The camera's cable plug sticks out of the back of its barrel, where pipe joints and careless hands can knock it sideways. Please design a guard round it.

The barrel is 88 mm across and ends in a flat cap. When its lift is lowered, this end comes down between two links that stand 92 mm apart. On its axis sits the plug: 28 mm across, 73 long, with a lock ring from 4.5 to 24 mm behind the cap. Gloved fingers must still reach that ring. The plug is an elbow: 62 mm behind the cap its 9 mm cable leaves to the side and down, and then runs forward through the guard.

The cap has two M3 threads, 12.9 mm to either side of the axis and 31 below it. Sleeves 25 mm long stand on them. A third M3 thread, 25.5 above the axis, holds a tubular steel post, 6 mm across and 30 long, which steadies the guard and can be joined to it for good.

There is no steady load, only knocks, in dirty water. We build 30 a year.

An open loop protects the front of the plug from the side and leaves the lock ring in reach. A second bow protects the rest. I bend each from one 5 mm 304 rod, which needs no tooling at 30 a year and survives being scraped.

The loop lies in one plane, 25 mm behind the cap and so just behind the lock ring. Its bow has a radius of 42, which makes the guard 89 mm wide, about as wide as the barrel, and leaves 1.5 mm to the link on either side. Straight sides of 25 mm follow. Then 10 mm bends turn the rod back by 135°, and two legs lead inward to the threads.

The legs' ends are hammered flat over 14 mm, to 2 mm thick, and pierced for M3. They sit flat on the sleeves without welded lugs, and stay about 11 mm clear of the plug.

The loop's bow passes just above the post and is TIG-welded to it, so a knock at its top doesn't bend the legs.

The loop alone would leave the plug's last 43 mm standing out behind it, where a hand or a pipe joint could knock them sideways. So the second bow stands 75 mm behind the cap, 2 mm past the plug's end: a half circle of 35 mm radius over the plug's axis. It is 18 mm clear of the plug, which leaves it room to give, and a key passes under it to the post's screw. At each end a 10 mm bend turns the rod forward, and it runs on to the loop's side and is TIG-welded there. Below, the bow stays open for the cable.

The part in CadQuery (millimetres):

```python
"""Rear guard. The origin is the centre of the loop's bow, 11 mm below the plug's axis and 27.5 behind the cap; Y is up and Z points to the cap."""

from math import cos, radians, sin
import cadquery as cq

NZ = (0, 0, -1)
BOTH = (-1, 1)
CLEAR = {2: 2.4, 2.5: 2.9, 3: 3.4, 4: 4.5, 5: 5.5, 6: 6.6, 8: 9}  # ISO 273, medium

ROD = 5
FLAT_L = 14
HOOP_R = 42
HOOP_SIDE = 25
HOOP_BEND = 10
HOOP_TURN = 135
HOOP_LEG = 24
PLUG_Y = 11  # the plug's axis
REAR_R = 35
REAR_BACK = 50  # from the loop's plane to the rear bow's


def rod(path):
    section = cq.Plane(path.startPoint(), normal=path.tangentAt(0))
    return cq.Workplane(section).circle(ROD / 2).sweep(path, transition="transformed")


def flat_end(body, tip, way, face, screw):
    """A rod's end hammered flat to one side and pierced for a screw: way runs back along the rod, face away from its seat."""
    end = cq.Plane(tip, xDir=face, normal=way)
    thick, wide, blend = 0.4 * ROD, 1.96 * ROD, 1.2 * ROD
    body = body.cut(cq.Workplane(end).box(3 * ROD, 3 * ROD, FLAT_L + blend, centered=(True, True, False)))
    seat = cq.Plane(end.toWorldCoords(((thick - ROD) / 2, 0, 0)), xDir=face, normal=way)
    profile = cq.Sketch().rect(thick, wide).vertices().fillet(0.49 * thick).reset()
    blade = cq.Workplane(seat).placeSketch(profile).extrude(FLAT_L)
    outline = profile.faces().val().outerWire().moved(cq.Location(seat) * cq.Location((0, 0, FLAT_L)))
    stock = cq.Workplane(end).workplane(offset=FLAT_L + blend).circle(ROD / 2).val()
    neck = cq.Workplane(obj=cq.Solid.makeLoft([outline, stock], True))
    hole = (
        cq.Workplane(cq.Plane(end.toWorldCoords((0, 0, FLAT_L / 2)), xDir=way, normal=end.xDir * -1))
        .circle(CLEAR[screw] / 2)
        .extrude(ROD)
    )
    return body.union(blade).union(neck).cut(hole)


turn = radians(HOOP_TURN)
heel_x = HOOP_R - HOOP_BEND * (1 - cos(turn))
heel_y = -HOOP_SIDE - HOOP_BEND * sin(turn)
leg_x = heel_x + HOOP_LEG * cos(turn)
leg_y = heel_y + HOOP_LEG * sin(turn)
path = (
    cq.Workplane("XY")
    .moveTo(leg_x, leg_y)
    .lineTo(heel_x, heel_y)
    .tangentArcPoint((HOOP_R, -HOOP_SIDE), relative=False)
    .lineTo(HOOP_R, 0)
    .threePointArc((0, HOOP_R), (-HOOP_R, 0))
    .lineTo(-HOOP_R, -HOOP_SIDE)
    .tangentArcPoint((-heel_x, heel_y), relative=False)
    .lineTo(-leg_x, leg_y)
    .wire()
)
guard = rod(path.val())
for e in BOTH:
    guard = flat_end(guard, (e * leg_x, leg_y, 0), (-e * cos(turn), -sin(turn), 0), NZ, 3)

# The rear bow's ends are bent forward, filed hollow to fit the loop's sides, and welded to them
ahead = cq.Vector(HOOP_R - REAR_R, 0, REAR_BACK).normalized()
tip = cq.Vector(REAR_R, PLUG_Y, -REAR_BACK)
bend = tip + (ahead + cq.Vector(0, -1, 0)) * HOOP_BEND
strut = cq.Vector(HOOP_R, PLUG_Y - HOOP_BEND, 0) - ahead * (ROD / 4)
rear = (
    cq.Workplane("XY")
    .polyline([strut.toTuple(), bend.toTuple()])
    .tangentArcPoint(tip.toTuple(), relative=False)
    .threePointArc((0, PLUG_Y + REAR_R, -REAR_BACK), (-tip.x, tip.y, tip.z))
    .tangentArcPoint((-bend.x, bend.y, bend.z), relative=False)
    .polyline([(-bend.x, bend.y, bend.z), (-strut.x, strut.y, strut.z)])
    .wire()
)
guard = guard.union(rod(rear.val()))

result = guard
```
